A ball nut drives a piston along a barrel, and the piston must not turn with the screw. Two of these parts, on opposite sides, take the torque. That makes 1,200 a year.

Heights are from the piston's axis. The part sits on a flat at 22 mm, in an axial slot 10 mm wide in the 49 mm piston, over an M3 thread. Two guide rings cross the slot with 7.2 mm free between them; they reach a height of 24.93 mm. The barrel's bore has a radius of 25 mm, and its keyway is 10 mm wide with its roof at 29 mm. Behind the piston, a nut flange of 24 mm radius passes below.

Torque is 1.27 N m in steady running and 3.8 N m at peak, shared by both. Speed is 500 mm/s, greased. Side play should be about 0.1 mm, as it shows up as lost motion.

The guide rings leave only 7.2 mm at the root, too short for a good sliding face. So the part is a T: a foot 7 mm long between the rings, and a head 22 mm long that bridges them. The head starts at 25.2 mm, clear of the rings, and ends at 28.5 mm, 0.5 mm below the keyway's roof.

I mill it from acetal, which runs quietly on greased aluminium. It is 9.9 mm wide for 0.1 mm of play, and the head's corners are rounded to 1 mm.

At about 27 mm radius, steady torque puts 24 N on each head. On 20 x 3.3 mm of flat flank that is 0.36 MPa. At peak the foot passes 70 N to the slot, whose walls are 2 mm high: over 7 x 2 mm that is 5 MPa before tilting. A countersunk M3 screw ends flush with the top, clear of the keyway's roof. It also clamps the foot, which has the same 0.1 mm of play in its slot.

CAD program (OpenSCAD, mm):

```openscad
// Key. Its foot sits between the guide rings; its long flanks bridge them and run greased in the keyway.
// z = 0 is the underside of the foot, 22 mm from the piston's axis, and z points outward.

$fn = 96;

CLEAR = 3.4;  // for M3
CSINK = 6.8;  // for ISO 10642 M3
KEY_W = 10;
KEY_PLAY = 0.1;
KEY_H = 6.5;
KEY_L = 22;
KEY_R = 1;
KEY_FOOT_L = 7;
KEY_FOOT_H = 3.2;
eps = 0.01;

module rounded_rectangle(w, l, r) {
    offset(r) square([w - 2 * r, l - 2 * r], center = true);
}

module countersunk_hole() {
    translate([0, 0, -eps])
        cylinder(d = CLEAR, h = KEY_H + 2 * eps);
    // 90 degree countersink
    translate([0, 0, KEY_H - CSINK / 2])
        cylinder(r1 = 0, r2 = CSINK / 2 + eps, h = CSINK / 2 + eps);
}

difference() {
    union() {
        translate([-(KEY_W - KEY_PLAY) / 2, -KEY_FOOT_L / 2, 0])
            cube([KEY_W - KEY_PLAY, KEY_FOOT_L, KEY_FOOT_H + eps]);
        translate([0, 0, KEY_FOOT_H])
            linear_extrude(KEY_H - KEY_FOOT_H)
                rounded_rectangle(KEY_W - KEY_PLAY, KEY_L, KEY_R);
    }
    countersunk_hole();
}
```
